- Closes a servo's gear room, steadies shaft and pins, and carries the whole servo in its bay. Datum: middle of the seam face, z up, x toward the output; mm.
- Case below: 40 × 20, with a ridge 37.54 × 17.54, corners cut 5.3, 1.4 high, and a 0.6 seal cord round it. Gears fill the ridge's outline up to z 9.
- Four M2 × 16 screws at (±17.75, ±7.75), heads 3.5 × 1.5, kept below the top; at least 4 must enter the case.
- Output at x 10.4: shaft 5.99, bearing 6 × 10 × 2.5 from z 10, O-ring 6 × 1 above it; horn from z 14.5. Stall load 350 N.
- Pressed bushes at x −0.2 and −9.65: Ø4.02 × 1.8, flange seats at z 9.55; up to 460 N.
- Bay: face at z 0, opening 42 × 20.5, M4 screws on 48 × 10.
- Wet, dusty tracks, IP54. 5,000 a year.

Shaft and pins must line up with the case below, so the room, bearing seat, bush seats and screw holes are milled in one holding, after the outside. The material is 6061-T6, anodised with the seats masked.

The room has 1.2 walls and ends at z 9.55. Above it the roof is 3.55 thick, enough for bush holes 2.6 deep that do not break through, so long as their 3.8 pilots are milled flat: the point of a 118° drill would go 1.14 deeper, to 3.74, and let water in. The bearing seat is 0.012 tight on the outer ring. The O-ring lies above it in a 7.7 gland under a 0.4 lip. A boss 13 across and 1 high makes the height for that gland without raising the whole roof.

Corner notches 1.75 deep sink the 1.5 screw heads. The seal's rebate, 0.75 × 0.45, squeezes the cord by a quarter and runs inside the screws. Tabs 54.4 over all and 3.1 thick reach past the bay's screws, with 4.4 holes open outward as keyholes.

The part in CadQuery (millimetres):

```python
"""Top cover. Origin: the middle of the seam face."""

import math
import cadquery as cq

LENGTH, HEIGHT, CORNER_R = 40, 40.6, 1
WIDTH = 20  # standard servo bay
DECK = 27.5
TOP_CHAMFER = 0.7
SEAM_CHAMFER = 0.1
BLEND_R = 0.2  # tumbled edges of tabs and notches
TAB_SPAN, TAB_T, TAB_R = 54.4, 3.1, 1.3
MOUNT_PITCH, MOUNT_D, MOUNT_SLOT = (48, 10), 4.4, 2.6  # keyholes of the standard servo bay
BOSS_D, BOSS_H, BOSS_CHAMFER = 13, 1, 0.5
SCREW_INSET, NOTCH_R, NOTCH_EDGE_R = 2.25, 2, 0.75
TOP_NOTCH = 1.75
SCREW_HOLE = 2.2
OUTPUT_X = 10.4
WALL, POST, ROOM_R = 1.2, 5.3, 3.3  # the corner posts make the room an octagon
REBATE_W = 0.75
REBATE_H = 0.45
LEAD_IN, EDGE = 0.3, 0.15  # chamfers of seats, and of small bores and pin ends
FIRST_WHEEL_FACE = 1.2
FIRST_PINION_FACE = 2.2
SECOND_PINION_TEETH = 12
THIRD_WHEEL_MODULE, THIRD_WHEEL_TEETH, THIRD_WHEEL_FACE = 0.3, 51, 2.4
THIRD_PINION_TEETH, THIRD_PINION_FACE = 13, 4.5
OUTPUT_WHEEL_MODULE, OUTPUT_WHEEL_TEETH = 0.4, 40
FIRST_STUB_LENGTH = FIRST_WHEEL_FACE
LIGHT_PRESS = 0.012
BUSH_D = 4
BUSH_FLANGE_T = 0.3
BUSH_SEAT = 2.1
END_PLAY = 0.25
REAMER_STOCK, REAMER_ROOM = 0.2, 0.5  # a reamed blind hole ends in its pilot, milled flat
CENTRE_X = OUTPUT_X - OUTPUT_WHEEL_MODULE * (OUTPUT_WHEEL_TEETH + THIRD_PINION_TEETH) / 2
SECOND_X = CENTRE_X - THIRD_WHEEL_MODULE * (THIRD_WHEEL_TEETH + SECOND_PINION_TEETH) / 2
BEARING_D = 10  # MR106 without shields
BEARING_SEAT = BEARING_D - LIGHT_PRESS
SHAFT_HOLE = 6.2
GLAND_D = 7.7
GLAND_H = 1.2
GLAND_LIP = 0.4
WELL_DEPTH = 1.6
COVER_H = HEIGHT - DECK
FIRST_Z = BUSH_FLANGE_T - WELL_DEPTH
THIRD_Z = FIRST_Z + FIRST_STUB_LENGTH + FIRST_PINION_FACE
THIRD_WHEEL_Z = THIRD_Z + THIRD_PINION_FACE
STACK_TOP = THIRD_WHEEL_Z + THIRD_WHEEL_FACE
CEILING = STACK_TOP + END_PLAY + BUSH_FLANGE_T
SEAT_TOP = COVER_H + BOSS_H - GLAND_LIP - GLAND_H
UNDERSIDE = cq.Plane(origin=(0, 0, CEILING), xDir=(1, 0, 0), normal=(0, 0, -1))  # holes drilled from below


def notched_top():
    """The top face, with a notch round each screw head."""
    notch = SCREW_INSET + NOTCH_R
    height = TOP_NOTCH + BLEND_R
    base = cq.Workplane("XY", origin=(0, 0, COVER_H - height))
    notches = (
        base.rarray(LENGTH, WIDTH, 2, 2)
        .rect(2 * notch, 2 * notch)
        .extrude(height)
        .edges("|Z")
        .fillet(NOTCH_R)
    )
    return (
        base.rect(LENGTH, WIDTH)
        .extrude(height)
        .cut(notches)
        .edges("|Z and (<X or >X or <Y or >Y)")
        .fillet(NOTCH_EDGE_R)
        .faces(">Z")
        .chamfer(TOP_CHAMFER)
    )


def room(height, grow=0):
    """The octagon between walls and corner posts, grown all round."""
    return (
        cq.Workplane("XY")
        .rect(LENGTH - 2 * (WALL - grow), WIDTH - 2 * (WALL - grow))
        .extrude(height)
        .edges("|Z")
        .chamfer(POST + grow * (2 - math.sqrt(2)))
        .edges("|Z")
        .fillet(ROOM_R + grow)
    )


tabs = (
    cq.Workplane("XY")
    .rect(TAB_SPAN, WIDTH)
    .extrude(TAB_T)
    .edges("|Z")
    .fillet(TAB_R)
    .faces("<Z")
    .chamfer(SEAM_CHAMFER)
    .faces(">Z")
    .fillet(BLEND_R)
)
body = (
    cq.Workplane("XY", origin=(0, 0, TAB_T - BLEND_R))
    .rect(LENGTH, WIDTH)
    .extrude(COVER_H - TOP_NOTCH - TAB_T + BLEND_R)
    .edges("|Z")
    .fillet(CORNER_R)
    .faces(">Z")
    .fillet(BLEND_R)
)
boss = (
    cq.Workplane("XY", origin=(OUTPUT_X, 0, COVER_H))
    .circle(BOSS_D / 2)
    .extrude(BOSS_H)
    .faces(">Z")
    .chamfer(BOSS_CHAMFER)
)
cover = tabs.union(body).union(notched_top()).union(boss)

seam = cq.Workplane("XY")
mount_holes = seam.rarray(*MOUNT_PITCH, 2, 2).circle(MOUNT_D / 2).extrude(COVER_H)
mount_slots = (
    seam.rarray(TAB_SPAN, MOUNT_PITCH[1], 2, 2)
    .rect(TAB_SPAN - MOUNT_PITCH[0], MOUNT_SLOT)
    .extrude(COVER_H)
)
case_screws = (
    seam.rarray(LENGTH - 2 * SCREW_INSET, WIDTH - 2 * SCREW_INSET, 2, 2)
    .circle(SCREW_HOLE / 2)
    .extrude(COVER_H)
)
cover = cover.cut(mount_holes).cut(mount_slots).cut(case_screws)
cover = cover.cut(room(CEILING)).cut(room(REBATE_H, REBATE_W))

result = (
    cover.copyWorkplane(cq.Workplane(UNDERSIDE))
    # bearing seat, seal gland and shaft hole
    .pushPoints([(OUTPUT_X, 0)])
    .cskHole(BEARING_SEAT, BEARING_SEAT + 2 * LEAD_IN, 90, SEAT_TOP - CEILING)
    .pushPoints([(OUTPUT_X, 0)])
    .cboreHole(SHAFT_HOLE, GLAND_D, SEAT_TOP - CEILING + GLAND_H, COVER_H)
    .pushPoints([(CENTRE_X, 0), (SECOND_X, 0)])
    .cskHole(BUSH_D, BUSH_D + 2 * EDGE, 90, BUSH_SEAT)
    .pushPoints([(CENTRE_X, 0), (SECOND_X, 0)])
    .hole(BUSH_D - REAMER_STOCK, BUSH_SEAT + REAMER_ROOM)
)
```
